Water enters a ducted thruster past a fixed 40 mm hub, and this part fairs the hub's upstream end. From the hub's end face, on its axis, there is a 14.5 mm bore with a shaft end turning 11 mm down. Two M3 × 35 screws pass 14.5 mm each side of the axis, through the 24 mm hub and into a 6 mm motor base behind it; their heads bear on this part. It works flooded at 250 m, in flow both ways, and nothing limits its length upstream. We need 160 a year.

The screws decide how deep their heads sit. Hub and base take 30 mm, so a seat 5.5 mm above the hub's face leaves 35 − 5.5 − 24 = 5.5 mm of thread in the base.

I print the part solid in PA12 by powder sintering. It does not corrode, and 160 a year do not repay a mould.

The outside is a single arc that leaves the 40 mm hub in line with its wall and closes to a point 38 mm upstream, so there is no step in the flow. A 14 mm pilot, 3 mm long, centres it in the bore with 0.25 mm of play all round. It stops 8 mm short of the shaft.

The head pockets are 6.2 mm slots, open to the outside down to their seats. A round pocket would leave a feather edge where it breaks through the curved flank.

The part in build123d (millimetres):

```python
"""Cone. z runs upstream along the hub's axis; the hub's end face lies at z = -18."""

from collections import namedtuple
from build123d import *

Z = Vector(0, 0, 1)
SIDES = (-1, 1)
CLEAR = {2: 2.4, 3: 3.4, 4: 4.5, 5: 5.5, 6: 6.6, 10: 10.5}
Holes = namedtuple("Holes", "at way d depth pitch through")


def plain(at, way, d, depth, through=True):
    return Holes([Vector(p) for p in at], way, d, depth, 0, through)


HUB_R, NACELLE_Z, NACELLE_BORE, CONE_TIP = 20, (-42, -18), 14.5, 20
PRINT_PLAY = 0.25  # a side, round a pilot in a printed seat
CONE_SCREW_R, CONE_SEAT_Z, CONE_POCKET_W = 14.5, -12.5, 6.2  # the screws' pockets are open to the outside down to their seats


def drill(*sets):
    """Cuts holes in the piece that is being built. Under a blind thread the tap drill goes on for 1.5 pitches."""
    for holes in sets:
        cuts = [(holes.d, holes.depth)]
        if holes.pitch and not holes.through:
            cuts.append((round(holes.d - holes.pitch, 1), holes.depth + 1.5 * holes.pitch))
        for d, depth in cuts:
            add([Solid.make_cylinder(d / 2, depth, Plane(p, z_dir=holes.way)) for p in holes.at], mode=Mode.SUBTRACT)


with BuildPart() as cone:
    root, pilot = NACELLE_Z[1], NACELLE_BORE / 2 - PRINT_PLAY
    with BuildSketch(Plane.XZ):
        with BuildLine():
            Polyline((0, CONE_TIP), (0, root - 3), (pilot - 0.5, root - 3), (pilot, root - 2.5), (pilot, root), (HUB_R, root))
            TangentArc((HUB_R, root), (0, CONE_TIP), tangent=(0, 1))
        make_face()
    revolve(axis=Axis.Z)
    with BuildSketch(Plane.XY.offset(CONE_SEAT_Z)):
        with Locations([(0, s * HUB_R) for s in SIDES]):
            SlotCenterToCenter(2 * (HUB_R - CONE_SCREW_R), CONE_POCKET_W, rotation=90)
    extrude(amount=CONE_TIP - CONE_SEAT_Z, mode=Mode.SUBTRACT)
    drill(plain([(0, s * CONE_SCREW_R, CONE_SEAT_Z) for s in SIDES], -Z, CLEAR[3], CONE_SEAT_Z - root))

result = cone.part
```
